- Turned by thumb and finger to screw a coping saw's lock stem in and out.
- Datum: the stem's shoulder, against which the wheel seats.
- Stem: a spigot 2.96 mm across and 5.5 long behind the datum, with a flat 1.18 from the axis over its last 3.5 mm.
- The wheel sits in a window through the frame's arm. With the lock closed, the window runs from 3.3 mm in front of the datum to 9 behind it. It is 12 wide at the back, widening to 17 near the front, with 1.8 mm corner radii.
- The arm is 8 mm thick around most of the wheel, and fingers must reach the wheel from both faces.
- The stem has to back out at least 1.6 mm to free the lock, and must then be stopped so that it is never lost.
- Dusty workshops, bare hands. 2,000 a year.

The window sets the proportions. A length of 7 mm leaves 2 mm behind the wheel, enough to free the lock, and the window's back wall is then the stop. A diameter of 11.5 mm stands 1.75 mm proud of each face of the 8 mm arm, where fingers can roll it.

Only the middle 4 mm has the full diameter and a diamond knurl. On each side the wheel steps down to 9.5 mm, which keeps it clear of the rounded corners at the back of the window, and a 7.5 mm boss seats on the stem's shoulder.

The bore is 3 mm across and 6 deep, and stays closed at the back. An M3 set screw through the middle of the knurl presses on the stem's flat. The wall there is 4.25 mm, so a 4 mm screw sits below the surface.

Free-cutting brass suits a small part that is turned, knurled and tapped, and it does not rust.

The part in FreeCAD (millimetres):

```python
"""Thumbwheel. Along z from its boss."""

from math import sqrt
import FreeCAD as App
import Part
from FreeCAD import Vector

BREAK = 0.3
STEM_SPIGOT_D = 3
WHEEL_L = 7
WHEEL_D = 11.5
WHEEL_BAND = 4
WHEEL_RIM_D = 9.5
WHEEL_BOSS_D = 7.5
WHEEL_STEP = 1
WHEEL_BORE_L = 6
SET_SCREW_D = 3
KNURL_TEETH, KNURL_DEPTH, KNURL_ANGLE = 24, 0.25, 30
SET_SCREW_Z = WHEEL_L - WHEEL_STEP - WHEEL_BAND / 2

band = WHEEL_L - WHEEL_STEP - WHEEL_BAND
boss = Part.makeCylinder(WHEEL_BOSS_D / 2, WHEEL_L)
boss = boss.makeChamfer(BREAK, [e for e in boss.Edges if e.CenterOfMass.z < BREAK])
rim = Part.makeCylinder(WHEEL_RIM_D / 2, WHEEL_BAND + 2 * WHEEL_STEP, Vector(0, 0, band - WHEEL_STEP))
rim = rim.makeChamfer(BREAK, [e for e in rim.Edges if isinstance(e.Curve, Part.Circle)])
wheel = Part.makeCylinder(WHEEL_D / 2, WHEEL_BAND, Vector(0, 0, band)).multiFuse([rim, boss]).removeSplitter()

for hand in (-1, 1):  # diamond knurl
    side = sqrt(2) * KNURL_DEPTH
    groove = (
        Part.makeBox(side, side, 2 * WHEEL_BAND, Vector(-side / 2, -side / 2, -WHEEL_BAND))
        .rotated(Vector(0, 0, 0), Vector(0, 0, 1), 45)
        .rotated(Vector(0, 0, 0), Vector(1, 0, 0), hand * KNURL_ANGLE)
        .translated(Vector(WHEEL_D / 2, 0, band + WHEEL_BAND / 2))
    )
    knurl = [
        groove.rotated(Vector(0, 0, 0), Vector(0, 0, 1), i * 360 / KNURL_TEETH)
        for i in range(KNURL_TEETH)
    ]
    wheel = wheel.cut(knurl)

bore = Part.makeCylinder(STEM_SPIGOT_D / 2, WHEEL_BORE_L)
set_screw = Part.makeCylinder(SET_SCREW_D / 2, WHEEL_D)
set_screw.Placement = App.Placement(Vector(0, 0, SET_SCREW_Z), App.Rotation(Vector(1, 1, 1), 120))

result = wheel.cut(bore).cut(set_screw)
Part.show(result)
```
